Background: the hollow lever between a surgeon's grip and its pivot; an instrument runs through it. Datum: the pivot axis, z toward the surgeon.
- Hub: 24.05 mm bore, 26 mm long, centred on z = 0, with a 3 mm pin from above.
- End cap at z = -30, bored 24.05 mm, with a 2 mm dowel 10 mm to one side.
- A slider with a 24.08 mm bore runs outside. Its two 2.95 mm pins, above and below, reach inside and must stop at z = 41 and 46.
- Two control wires run inside from the cap to the slider's pins, 7 mm above and below the axis; the upper one has a 1.4 mm sheath.
- A funnel, 16.95 mm across, fills z = 51 to 57.
- An 18.8 mm collar moves between z = 57, where it must stop, and the front end at z = 90.
- A handle block bored 24.05 mm covers z = 71 to 90; M3 screws enter from both sides at z = 81.
- 100 N may act at z = 421, in any direction.
- 50 a year; wiped with disinfectant.

The neighbours ask for a 24 mm outside that a slider can run on, and three inside diameters. Bright 303 bar to h9 (23.95 to 24 mm) already has the outside finish, so the lathe only cuts it to 120 mm, drills it and bores it.

The bore is 16 mm at the rear, 17 mm for the funnel's seat, and 19 mm from z = 57. The step at 57 stops the collar. Two slots, 3.2 mm wide and 8 mm long, let the slider's pins through, and their ends set its 5 mm of travel, so no separate stop is needed. The dowel's hole lies in the middle of the 4 mm rear wall.

The weakest section is at z = 81, where the wall is 2.5 mm and the screws' 3.1 mm holes pass through. A sideways 100 N gives 34 N m there, about 50 MPa, far below the steel's yield. The screws stand in those holes, so they locate the block and hold it on, but they have nothing to bear on and don't clamp it. Their tips must stay in the wall, 10 mm from the axis: past 9.5 mm they enter the bore and jam the collar.

The model, in OpenSCAD:

```openscad
// Stick.

$fn = 96;
eps = 0.01;

DOWEL_FREE = 2.05;
STICK_D = 24;
STICK_BORE = 16;
STICK_Z = [-30, 90];
CHAMBER_D = 19;
CHAMBER_Z = 57;
CAP_DOWEL_R = 10;
EDGE = 0.3;
STICK_EDGE = 0.5;
FUNNEL_D = 17;
FUNNEL_SEAT = 51;
ANCHOR_Z = 46;
ELBOW_PULL = 5;
SLOT_W = 3.2;
BLOCK_SET = 81;

rear = STICK_Z[0];
front = STICK_Z[1];

module body() {
    rotate_extrude()
        polygon([
            [STICK_BORE / 2, rear + EDGE],
            [STICK_BORE / 2 + EDGE, rear],
            [STICK_D / 2 - STICK_EDGE, rear],
            [STICK_D / 2, rear + STICK_EDGE],
            [STICK_D / 2, front - STICK_EDGE],
            [STICK_D / 2 - STICK_EDGE, front],
            [CHAMBER_D / 2 + EDGE, front],
            [CHAMBER_D / 2, front - EDGE],
            [CHAMBER_D / 2, CHAMBER_Z],
            [FUNNEL_D / 2, CHAMBER_Z],
            [FUNNEL_D / 2, FUNNEL_SEAT],
            [STICK_BORE / 2, FUNNEL_SEAT]
        ]);
}

difference() {
    body();

    // the two slots' ends stop the elbow slider
    translate([0, 0, ANCHOR_Z - ELBOW_PULL / 2])
        hull()
            for (side = [-1, 1])
                translate([0, 0, side * (ELBOW_PULL + 3 - SLOT_W) / 2])
                    rotate([90, 0, 0])
                        cylinder(d = SLOT_W, h = 2 * STICK_D, center = true);

    // for the hub's pin; the next hole is for the cap's dowel
    rotate([-90, 0, 0])
        cylinder(d = 3.05, h = STICK_D);
    translate([CAP_DOWEL_R, 0, rear - eps])
        cylinder(d = DOWEL_FREE, h = 4 + eps);

    // the block's two screws stand in it
    translate([0, 0, BLOCK_SET])
        rotate([0, 90, 0])
            cylinder(d = 3.1, h = 2 * STICK_D, center = true);
}
```
